Under the open lower end of a spin coater's hollow spindle, a stationary cup must connect the spindle's bore to a vacuum line 85 kPa below atmosphere, and pass on any developer that falls out. With its top face as datum, the 10 mm spindle end turns at up to 6,000 rpm and reaches 9.3 mm down; a 10 x 22 x 7 lip seal closes it, and two pilots of 7.97 mm, 31 mm to either side of the axis, reach 5.3 mm down and have M5 threads for screws with 15 mm washers. An R1/8 fitting leaves sideways, at right angles to the line of the pilots, there are 39 mm free below the datum, and 150 cups are needed yearly.

What decides this part is alignment: a lip seal at 6,000 rpm wears quickly if it sits off centre. The seal's 22 mm seat and the two 8 mm pilot holes are therefore machined in one set-up, and the pilots have only 0.03 mm of play.

It is milled from 316, as developer runs through it. The body is 40 x 30 x 20 mm, with 6 mm ears that span 76 mm. The ears are thicker than the pilots are long, so the washers clamp the ears and not the pilots' ends.

Below the seal is a room 16 mm across that ends 14 mm down, 4.7 mm under the spindle. A 4 mm passage leaves it at 12.2 mm, so its lower edge lies just under the room's floor and the cup drains completely. The 40 mm length gives the G1/8 port its thread before it meets the room.

CAD program (CadQuery, mm):

```python
"""Seal block. A cup under the spindle's end. Its top lies on z = 0."""

import cadquery as cq

LEAD_IN = 0.7
PIPE_D = 9.73
PIPE_PITCH = 0.907
PIPE_TAP = 8.5
THREADS = {2: (0.4, 1.6), 2.5: (0.45, 2.05), 3: (0.5, 2.5), 4: (0.7, 3.3), 5: (0.8, 4.2), 6: (1, 5), 8: (1, 7), PIPE_D: (PIPE_PITCH, 8.8), 64: (1.5, 62.5)}  # pitch, core
SEAL_D = 22
SEAL_W = 7
SEAL_ROOM_D = 16
SEAL_ROOM_H = 14
SEAL_PILOT_D = 8
SEAL_BLOCK, SEAL_EAR_Y, SEAL_EAR_T, SEAL_PORT_Z = (40, 30, 20), 31, 6, -12.2  # the ears' holes take the pilots; the port drains the room's floor
GALLERY_D = 4


def core_depth(d, depth):
    """A core hole runs on under the tap's tip."""
    return depth + round(1.6 * THREADS[d][0], 1)


SEAL_PORT = cq.Plane(origin=(-SEAL_BLOCK[0] / 2, 0, SEAL_PORT_Z), xDir=(0, 1, 0), normal=(-1, 0, 0))

long, wide, high = SEAL_BLOCK
top = cq.Workplane("XY")
ears = top.rect(long, 2 * SEAL_EAR_Y + 14).extrude(-SEAL_EAR_T)

block = (
    cq.Workplane("XY")
    .rect(long, wide)
    .extrude(-high)
    .union(ears)
    .copyWorkplane(top)
    .cboreHole(SEAL_ROOM_D, SEAL_D, SEAL_W, SEAL_ROOM_H)
    .faces(">Z")
    .edges("%CIRCLE")
    .chamfer(LEAD_IN)
    .copyWorkplane(top)
    .rarray(1, 2 * SEAL_EAR_Y, 1, 2)
    .hole(SEAL_PILOT_D)
)

port = cq.Workplane(SEAL_PORT)
block = (
    block.copyWorkplane(port)
    .cboreHole(THREADS[PIPE_D][1], PIPE_D, PIPE_TAP, core_depth(PIPE_D, PIPE_TAP))
    .copyWorkplane(port)
    .hole(GALLERY_D, long / 2)
)

result = block
```
